Design the contact through which a driverless vehicle takes one pole of its 30 A charging current at 48 V. It lies level in a 4 mm deep recess of a plastic block and must stand proud of it, because the dock's sprung fingers press on its face. The vehicle may stop 50 mm to either side of its mark, and 5 mm high or low. Two M5 x 20 screws hold it from behind, 58 mm either side of its middle, after passing 15.05 mm of plastic. The cable's post has an M5 stud 6 mm long and enters from behind at 45 mm from the middle. The other pole's centreline is 30 mm away. Air carries coolant mist, and 100 pieces are needed a year.

A plain copper bar does the job, with a blind thread for the cable's post: 136 mm long, 17 mm high and 6.35 mm thick.

The length covers 50 mm of parking error each way and leaves room for the screws. If the post's thread went straight through, it would open in the face from 42.5 to 47.5 mm off the middle, and a finger that stops there would press on the rim of a hole. So this thread is blind, 5.3 mm deep from behind with a flat bottom, which leaves 1.05 mm of copper over it. The post's 6 mm stud would strike that bottom before the post seats, so the post's designer is asked to cut it to 4 mm. The height allows for the 5 mm up or down, and still leaves 13 mm between the poles.

In its 4 mm recess the bar stands 2.35 mm proud, so the fingers touch copper before plastic. The screws reach 4.95 mm into it and the post's stud, once cut, 4 mm, so neither comes through the face.

Current does not set the section. At the post's thread 17 x 6.35 - 5 x 5.3 = 81 mm² remain, which is 0.4 A/mm² at 30 A.

The outline is laser cut with 3 mm corners, and the two screws' M5 threads go straight through. The post's hole is milled flat at 5.3 mm and threaded with a bottoming tap, whose lead of 1.5 threads, or 1.2 mm, leaves 4.1 mm of full thread for the stud. Nickel plating keeps the face from tarnishing in the mist.

The part in CadQuery (millimetres):

```python
"""Charge contact."""

import cadquery as cq

PLATE_6 = 6.35
CONTACT = (136, 17)
POST_THREAD = 5.3  # depth from behind; blind, so that the face stays whole under the dock's fingers

CONTACT_SCREWS, TERMINAL = [(-58, 0), (58, 0)], (45, 0)


def make_charge_contact():
    contact = (
        cq.Workplane("XY")
        .rect(*CONTACT)
        .extrude(PLATE_6)
        .edges("|Z")
        .fillet(3)
    )
    screws = cq.Workplane("XY").pushPoints(CONTACT_SCREWS).circle(5 / 2).extrude(PLATE_6)
    terminal = cq.Workplane("XY").center(*TERMINAL).circle(5 / 2).extrude(POST_THREAD)
    return contact.cut(screws).cut(terminal)


result = make_charge_contact()
```
